Two of these, one on each door, are what a guest first touches on a drinks cabinet. The shop makes 40 a year and can't pay for a mould or die.

- The knob sits on a flat veneered door and is held by a bolt with an M4 thread that stands 9 mm out of the door. Nothing may show on the inside.
- The two knobs' centres are 73 mm apart when the doors are shut, and fingers must fit between them.
- Fingers pull from behind the head, against sprung catches.
- Load: up to 60 N in any direction at the outer end.
- It should look like a small flower in bright metal, and stand no more than 35 mm out from the door.
- It is handled with wet hands.

A flower in bright metal, 40 times a year, suits turning: brass bar is turned, tapped and milled, then silvered.

The head is 34 mm across, which leaves 39 mm between the two knobs. It overhangs a 14 mm stem by 10 mm all round and starts 17 mm from the door, so fingertips fit behind it. The whole knob is 24 mm high.

The stem's foot also steadies the knob. A sideways 60 N at the end tips it about the foot's rim, 7 mm from the bolt, and pulls on the bolt with 60 × 24 / 7 = about 206 N.

Six radial notches, 4 mm wide with round ends, cut the domed head into petals. They stop 11 mm from the centre, 1 mm outside the 3 mm fillet under the head, so the stem stays whole and the notches' lower edges have room to be rounded. The M4 thread is 10 mm deep for the 9 mm of bolt, in a hole 13 mm deep that leaves the tap room to run out.

Left as the lathe and the mill cut them, the rim and the notches would press sharp brass edges into wet fingers that pull with up to 60 N. All of these edges, those behind the head too, are rounded by 0.5 mm before the knob is silvered.

The part in FreeCAD (millimetres):

```python
"""Knob."""

import math

import FreeCAD as App
import Part
from FreeCAD import Vector

M4_THREAD = 10
M4_HOLE = 13
KNOB_D = 34
KNOB_H = 24
KNOB_RIM = 3
KNOB_CROWN = 4
STEM_D, STEM_R, PETALS, NOTCH_W, NOTCH_AT = 14, 3, 6, 4, 13
EDGE_R = 0.5  # on all edges of the head, for the fingers


def holes(body, points, d, depth):
    """Holes drilled from points on a face."""
    return body.cut([Part.makeCylinder(d / 2, depth, Vector(x, y, 0)) for x, y in points])


def from_axis(edge):
    """How far an edge's centre lies from the knob's axis."""
    centre = edge.CenterOfMass
    return math.hypot(centre.x, centre.y)


def upright(edge):
    return abs(edge.tangentAt(edge.FirstParameter).z) > 0.999


KNOB_UNDER = KNOB_H - KNOB_CROWN - KNOB_RIM
CROWN_R = (KNOB_D ** 2 / 4 + KNOB_CROWN ** 2) / (2 * KNOB_CROWN)
# The ball lies on its side, so its seam and poles stay clear of the edges to be rounded
crown = Part.makeSphere(CROWN_R, Vector(0, 0, KNOB_H - CROWN_R), Vector(0, -1, 0))

stem_top = Vector(STEM_D / 2, 0, KNOB_UNDER - STEM_R)
head_start = Vector(STEM_D / 2 + STEM_R, 0, KNOB_UNDER)
bend = STEM_R * math.sqrt(0.5)
arc = Part.Arc(
    stem_top,
    Vector(STEM_D / 2 + STEM_R - bend, 0, KNOB_UNDER - STEM_R + bend),
    head_start,
).toShape()
outline = Part.makePolygon([
    head_start,
    Vector(KNOB_D / 2, 0, KNOB_UNDER),
    Vector(KNOB_D / 2, 0, KNOB_H + KNOB_CROWN),
    Vector(0, 0, KNOB_H + KNOB_CROWN),
    Vector(0, 0, 0),
    Vector(STEM_D / 2, 0, 0),
    stem_top,
])
profile = Part.Face(Part.Wire([arc] + outline.Edges))
knob = profile.revolve(Vector(0, 0, 0), Vector(0, 0, 1), 360).common(crown)

# Each notch has a round inner end and runs out past the rim
left = Vector(NOTCH_AT, NOTCH_W / 2, KNOB_UNDER)
right = Vector(NOTCH_AT, -NOTCH_W / 2, KNOB_UNDER)
inner_end = Part.Arc(left, Vector(NOTCH_AT - NOTCH_W / 2, 0, KNOB_UNDER), right).toShape()
sides = Part.makePolygon([
    right,
    Vector(KNOB_D, -NOTCH_W / 2, KNOB_UNDER),
    Vector(KNOB_D, NOTCH_W / 2, KNOB_UNDER),
    left,
])
notch = Part.Face(Part.Wire([inner_end] + sides.Edges)).extrude(Vector(0, 0, KNOB_H))
notches = [
    notch.rotated(Vector(0, 0, 0), Vector(0, 0, 1), i * 360 / PETALS)
    for i in range(PETALS)
]
knob = knob.cut(notches)

# Of the upright edges only the petals' outer corners are sharp
sharp = [edge for edge in knob.Edges if not upright(edge) and from_axis(edge) > STEM_D / 2 + STEM_R]
sharp += [edge for edge in knob.Edges if upright(edge) and from_axis(edge) > KNOB_D / 2 - EDGE_R]
knob = knob.makeFillet(EDGE_R, sharp)
knob = holes(knob, [(0, 0)], 4, M4_THREAD)
knob = holes(knob, [(0, 0)], 3.3, M4_HOLE)

result = knob
Part.show(result)
```
